- Two of these posts guide the upper and lower feed carriages of a grinding machine, so 80 are needed a year.
- Datum: the upper face of the stand's shelf. The post stands in a 30 mm blind hole, 22 deep, in that shelf. Above, it passes a 30 mm hole in the roof, whose top face is at 645. An M8 set screw bears on it from the side at 630.
- Each carriage runs on the post in two dry, PTFE-lined bushes of 30 bore and 30 length, with centres 98 apart. It travels 25 mm, and only when the grip is set by hand.
- A slit collar of 30 bore may be clamped on anywhere as a stop.
- The pinch tilts each carriage with 1,500 N x 0.15 m = 225 N m, which two posts share. In a jam each carriage also presses the post sideways with about 2,900 N, at heights 113 and 293.
- Surroundings: dry, behind the splash zone.

A dry bush lasts only on a hard, smooth surface, and this post is nothing but that surface and its two seats. Hardened shafting can be ordered ground to this size, so the shop only cuts it to length and chamfers the ends.

The diameter is 29.95, which slides in the 30 mm bushes and holes. The length is 645 + 22 = 667: the post stands on the floor of its blind hole and ends level with the roof. The set screw then holds it, so it needs no thread or shoulder, and it can be drawn out upward. A 1.5 mm chamfer at each end leads it into the bushes without cutting their lining.

A jam bends it most. The roof then takes 2,900 x (113 + 293) / 645 = 1,830 N, which makes 640 N m at the upper carriage, 352 lower. With half the tilting moment, that is about 750,000 / 2,640 = 285 MPa, which hardened steel bears.

CAD program (build123d, mm):

```python
"""Feed post. It stands on z = 0, the floor of its blind hole, 22 below the shelf's upper face."""

import math
from build123d import *

RUN = 0.05
SHELF_Z = 640
STAND_TOP = 1285
POST_D = 30
POST_SEAT = 22
ADD = Mode.ADD


def outline(corners):
    """A sketch through corners (u, v) or (u, v, radius)."""
    with BuildSketch(mode=Mode.PRIVATE) as sketch:
        with BuildLine():
            Polyline([c[:2] for c in corners], close=True)
        make_face()
        for u, v, radius in (c for c in corners if len(c) == 3 and c[2]):
            fillet(sketch.vertices().sort_by_distance((u, v, 0))[0], radius)
    return sketch.sketch


def turned(corners, mode=ADD):
    """Revolves corners (diameter, z) or (diameter, z, radius) about z."""
    revolve(Plane.XZ * outline([(d / 2, *rest) for d, *rest in corners]), Axis.Z, mode=mode)


def flank(start, steps, edge, side):
    """The corners of steps (diameter, up to z) outside (1) or inside (-1); edges are chamfered by edge, or by a step's third number."""
    free = -side * math.inf
    sizes, corners = [free] + [s[0] for s in steps] + [free], []
    for (d, to, *own), before, after in zip(steps, sizes, sizes[2:]):
        first, last = (max(0, min(own[0] if own else edge, side * (d - other) / 2)) for other in (before, after))
        corners += [(d - 2 * side * first, start), (d, start + first), (d, to - last), (d - 2 * side * last, to)]
        start = to
    return list(dict.fromkeys((round(d, 6), round(z, 6)) for d, z in corners))


def stepped(start, steps, bore=0, edge=0):
    """A shaft or bush along z from start, through steps (diameter, up to z); its bore is one diameter, or steps too."""
    inside = bore if isinstance(bore, list) else [(bore, steps[-1][1])]
    turned(flank(start, steps, edge, 1) + flank(start, inside, edge if bore else 0, -1)[::-1])


with BuildPart() as part:
    stepped(0, [(POST_D - RUN, STAND_TOP - SHELF_Z + POST_SEAT)], edge=1.5)

result = part.part
```
